Please design the rail that ties two legs of our outdoor breaker's frame together. One goes at the front and one at the rear, so 200 breakers take 400 a year. I'd like one part for both places.

Measure from the rail's middle, along the line of its holes:

- **Legs:** the rail lies on their inner faces, with M16 bolts at 705 mm either side. The legs' side flanges face each other at 755 mm, with 12 mm root radii.
- **Control cabinet (front):** two M16 bolts at 625 mm either side steady its lower end. Its back wall hangs 80 mm in front of the rail.
- **Service outlet (rear):** two M8 screws, at 340 and 430 mm to one side.

Allow 5 kN for the full cabinet until it is weighed. Its weight acts about 315 mm in front of the rail, and its upper fixings are 900 mm higher, so it pushes on the rail with 5 x 315/900 = 1.75 kN. Expect rain and frost.

One drilling serves front and rear. Each rail then has a few unused holes, but there is only one part to stock and one jig to keep.

I saw it from 80 x 80 x 8 mm S235 angle, drill it and galvanise it against the weather. The second flange stiffens it against the cabinet's push, which a flat bar would take across its thin side.

Stress doesn't decide the section. Each cabinet bolt brings 0.88 kN at 80 mm from a leg bolt, which is 70 N m. On a section modulus of about 12.6 cm³ that is roughly 6 MPa.

The length does matter. At 1,470 mm the ends stop 20 mm short of the legs' side flanges. That leaves 8 mm beyond the root radii, so the rail lies flat on the legs. All holes run along the middle of one flange, 18 mm for the M16 bolts and 9 mm for the outlet's M8 screws.

The model, in OpenSCAD:

```openscad
// Cross rail.

$fn = 96;

LEG_X = 765;
GAUGE = 60;
FRAME_HOLE = 18;
BRACE_END = 30;
RAIL_W = 80;
RAIL_T = 8;
HALF_X = LEG_X - GAUGE;
JUNCTION_X = 385;
JUNCTION_SCREWS = [-45, 45];
LOWER_HANGERS = [-625, 625];
eps = 0.01;

// A cutter for holes of diameter d along z, at each x in places.
module drill(d, z0, z1, places) {
    for (x = places)
        translate([x, 0, z0 - eps])
            cylinder(d = d, h = z1 - z0 + 2 * eps);
}

module angle_section(w, t) {
    polygon([[0, 0], [w, 0], [w, t], [t, t], [t, w], [0, w]]);
}

// An angle along x that lies on z = 0, its standing flange along the upper edge.
module bar(half, holes, w, t, end = BRACE_END) {
    difference() {
        rotate([90, 0, 90])
            linear_extrude(height = 2 * (half + end), center = true)
                translate([w / 2, 0])
                    mirror([1, 0])
                        angle_section(w, t);
        drill(FRAME_HOLE, 0, t, [for (k = holes) k * half]);
    }
}

difference() {
    bar(HALF_X, [-1, 1], RAIL_W, RAIL_T);
    drill(FRAME_HOLE, 0, RAIL_T, LOWER_HANGERS);
    drill(9, 0, RAIL_T, [for (x = JUNCTION_SCREWS) JUNCTION_X + x]);
}
```
